Carries a robot's electronics and lift motor on its steel hull floor, and passes their heat down. Datum: the floor's upper face, midway between the side walls and 10 mm ahead of the floor's centre; x forward, y left, mm.

- Hull inside: x −159 to 139, y ±96. Nuts on the side walls reach in to y ±90.
- M4 studs, 12 high, on feet 5.5 across: (−142, −45), (−45, 72), (126, −72), (126, 10).
- M3 x 6 screws through 2.5 thick ears: x −136, −60 at y 16 and 60; x 34, 110 at y −52; x 34, 98 at y 2; x −34, 2 at y 58.
- Lift motor, same screws: x 97, 131 at y 33, 73; 8 N m about y.
- Press-in standoffs, 4.2: x −130, −46 at y −78, −14; x −33, 21 at y −71, −37.
- Keep open: drain (8, −10), 22 across; socket (4, 17), 19 across; probe (−14, 22), which covers x −18 to −10, y 17 to 30. Stray water must reach the drain.
- 150 a year.

Heat decides the material: 5052 aluminium conducts far better than the steel floor, and a flat plate lies close on it. It is laser-cut, with the small holes drilled.

The 4 mm thickness comes from the screws. Through a 2.5 mm ear, an M3 x 6 reaches 3.5 mm into the plate: enough thread, and still 0.5 mm clear of the floor.

The plate measures 283 x 168 mm and stays 6 mm inside the wall nuts. Holes of 6.6 mm over the M4 studs absorb welding scatter, up to the 0.55 mm that they leave round the studs' feet. One opening of 50 x 58 mm clears drain, socket and probe. A 10 mm gutter runs from it to the right edge, so water beside the tray finds the drain.

The motor's 8 N m over feet 34 mm apart loads each screw with about 118 N. The front pair has only 1.5 mm of metal outside its threads, the tray's weakest place.

The model, in CadQuery:

```python
"""Board tray. Lies flat on the floor, and leads the drivers' heat into it; a gutter lets the water round it reach the drain."""

import cadquery as cq

SIDES = (-1, 1)  # right, left
CLEAR = {2: 2.4, 2.5: 2.9, 3: 3.4, 4: 4.5, 5: 5.5, 6: 6.6}
TRAY_T = 4
TRAY_X = (-149, 134)
TRAY_Y = 84
STUDS = [(-142, -45), (-45, 72), (126, -72), (126, 10)]
CONTROL_BOARD = (-88, -46)
CONTROL_HOLES = (84, 64)
HULL_BOARD = (-6, -54)
AXIS_HOLES = (54, 34)
DRIVERS, DRIVER_SIZE = [(-98, 16), (-98, 60)], (68, 40, 20)
CONVERTER, CONVERTER_SIZE = (72, -52), (68, 56, 24)
VIDEO_LINK, VIDEO_SIZE = (66, 2), (56, 40, 16)
CONTACTOR, CONTACTOR_SIZE = (-16, 58), (28, 28, 24)
EAR_OUT = 4
LIFT_AXIS = (118, 47)
LIFT_MOTOR_Y, LIFT_FEET = 38, [(u, y) for u in (-21, 13) for y in (-5, 35)]
TRAY_GUTTER = (-11, -1)


def corners(size, centre=(0, 0)):
    return [(centre[0] + a * size[0] / 2, centre[1] + b * size[1] / 2) for a in SIDES for b in SIDES]


def block(xs, ys, zs, r=0):
    body = cq.Workplane("XY", origin=(xs[0], ys[0], zs[0])).box(
        xs[1] - xs[0], ys[1] - ys[0], zs[1] - zs[0], centered=False
    )
    return body.edges("|Z").fillet(r) if r else body


def ears(centre, size):
    return [(centre[0] + s * (size[0] / 2 + EAR_OUT), centre[1]) for s in SIDES]


MODULE_SCREWS = [e for c, size in [*((d, DRIVER_SIZE) for d in DRIVERS), (CONVERTER, CONVERTER_SIZE), (VIDEO_LINK, VIDEO_SIZE), (CONTACTOR, CONTACTOR_SIZE)] for e in ears(c, size)]
BOARD_POSTS = corners(CONTROL_HOLES, CONTROL_BOARD) + corners(AXIS_HOLES, HULL_BOARD)
LIFT_MOTOR_SCREWS = [(LIFT_AXIS[0] + u, LIFT_MOTOR_Y + y) for u, y in LIFT_FEET]

result = (
    block(TRAY_X, (-TRAY_Y, TRAY_Y), (0, TRAY_T), 6)
    .cut(block((-28, 22), (-24, 34), (0, TRAY_T), 8))
    .cut(block(TRAY_GUTTER, (-TRAY_Y, 0), (0, TRAY_T)))
)
for d, spots in ((CLEAR[6], STUDS), (3, MODULE_SCREWS + LIFT_MOTOR_SCREWS), (4.2, BOARD_POSTS)):
    result = result.faces(">Z").workplane(origin=(0, 0, TRAY_T)).pushPoints(spots).hole(d)
```
